Two flat plates form a drone's body, with their inner faces 25 mm apart. Along each flank a spacer must hold them at that distance and close part of the gap.

- Both plates are 2 mm thick and have 3.4 mm holes for M3 × 6 screws at (79, −199), (84, −138) and (97, −111) mm, from the middle of the rotors. The other flank has the same holes at −x.
- A 25 mm arm tube passes each end: its axis runs 17.2 mm from the first hole and 16.8 mm from the last.
- An arm's screw near the last hole passes on up to 192 N, up or down; assume that the spacer takes all of it.
- The upper plate is removed repeatedly for repairs, while the lower one stays on.
- Outdoor use, with dust and dew.
- 240 a year, two per aircraft.

Three screw points joined by a thin wall suit nylon powder printing: at 240 a year no mould pays, and holes in both ends cost nothing extra.

Each boss is 7.6 mm across and 25 mm high. That leaves 1.8 mm of nylon round a 4 mm brass insert, and at least 0.5 mm to the arm tubes. Under 192 N a boss sees 192 / 33 mm² = 6 MPa.

Both ends of each boss have a hole 5.5 mm deep for a 4 mm long insert. Brass threads stand repeated opening, and the upper plate can come off while the lower screws still hold. Since the ends are alike, the same piece turned over fits the other flank, so there is one spare to stock.

Webs 1.6 mm thick, slightly bowed, join the bosses over the full height and close the gap.

CAD program (build123d, mm):

```python
"""Side wall."""

from build123d import *

ARM_D = 25
INSERT_D = 4
INSERT_HOLE = 5.5  # its depth
SIDE_BOSSES = [(79, -199), (84, -138), (97, -111)]
WALL_T, WALL_BOSS_D = 1.6, 7.6
RIB_T = 2.4
FLIP = Location((0, 0, 0), (180, 0, 0))


def at(x=0, y=0, z=0):
    return Location((x, y, z))


def bowed(start, end, out):
    """Three points of a web whose middle stands out to the side."""
    return start, ((start[0] + end[0]) / 2 + out, (start[1] + end[1]) / 2), end


bosses = SIDE_BOSSES
curves = [bowed(*SIDE_BOSSES[:2], 1.5), bowed(*SIDE_BOSSES[1:], 1)]
ribs = ()

with BuildPart() as wall:
    with BuildSketch():
        for points in curves:
            SlotArc(Edge.make_three_point_arc(*points), WALL_T)
        for start, end in ribs:
            SlotArc(Edge.make_line(start, end), RIB_T)
        with Locations(*bosses):
            Circle(WALL_BOSS_D / 2)
    extrude(amount=ARM_D, dir=(0, 0, 1))
    with Locations(*[at(*p) * end for p in bosses for end in (at(z=ARM_D), FLIP)]):
        Hole(INSERT_D / 2, INSERT_HOLE)

result = wall.part
```
